A hydraulic wheel motor needs eight of these, 32,000 a year. Each passes one piston's force to a cam while it rolls.

- Half shell under it: polymer-lined, 11.05 mm bore radius, 31 mm long. The roller turns in it with about 0.1 mm of play on diameter.
- End guides: two flat steel walls, 31.3 mm apart, which the ends rub against.
- Cam: 33 mm wide, hardened to 60 HRC, convex with a radius of about 48 mm at the tightest place.
- Load: up to 41 kN there at peak pressure, 23 kN in steady work. The roller may tilt slightly within its play.
- Hydraulic oil up to 75 °C; 5,000 hours.

At 32,000 a year a plain cylinder is best cold headed from wire, then hardened, ground and polished. The steel is 100Cr6 at 61 HRC, because 41 kN on a line contact with this cam gives about 2,370 MPa.

The diameter is 22 mm, for 0.1 mm of play in the shell. The length is 31 mm, which leaves 0.3 mm between the guide walls.

A straight cylinder would concentrate load at its ends as soon as it tilts. So the last 5.6 mm at each end falls away by 0.025 mm on radius, starting with a blend of 600 mm radius. The edges are rounded to R0.8, so that they neither dig into the shell's lining nor scrape the guides.

Both ends are alike, so it can go in either way round.

The model, in FreeCAD:

```python
"""Roller."""

import math

import FreeCAD as App
import Part
from FreeCAD import Vector

ROLLER_D = 22
ROLLER_L = 31
CROWN, CROWN_L, CROWN_R, ROLLER_EDGE = 0.025, 3.5, 600, 0.8  # each end of a roller falls away, so that its edge carries nothing


def section(outline):
    points = [Vector(p[0], 0, p[1]) for p in outline]
    edges = []
    last = points[0]
    for i in range(1, len(points)):
        point = points[i]
        if len(outline[i]) == 3:
            corner = outline[i][2]
            back = (points[i - 1] - point).normalize()
            ahead = (points[(i + 1) % len(points)] - point).normalize()
            half = back.getAngle(ahead) / 2
            reach = corner / math.tan(half)
            start = point + back * reach
            middle = point + (back + ahead).normalize() * (corner / math.sin(half) - corner)
            end = point + ahead * reach
            edges.append(Part.LineSegment(last, start).toShape())
            edges.append(Part.Arc(start, middle, end).toShape())
            last = end
        else:
            edges.append(Part.LineSegment(last, point).toShape())
            last = point
    edges.append(Part.LineSegment(last, points[0]).toShape())
    return Part.Face(Part.Wire(edges))


ROLLER_END = [(0, 0), (ROLLER_D / 2 - CROWN, 0, ROLLER_EDGE), (ROLLER_D / 2, CROWN_L, CROWN_R)]
ROLLER = ROLLER_END + [(r, ROLLER_L - z, *corner) for r, z, *corner in ROLLER_END[::-1]]

result = section(ROLLER).revolve(Vector(0, 0, 0), Vector(0, 0, 1), 360)
Part.show(result)
```
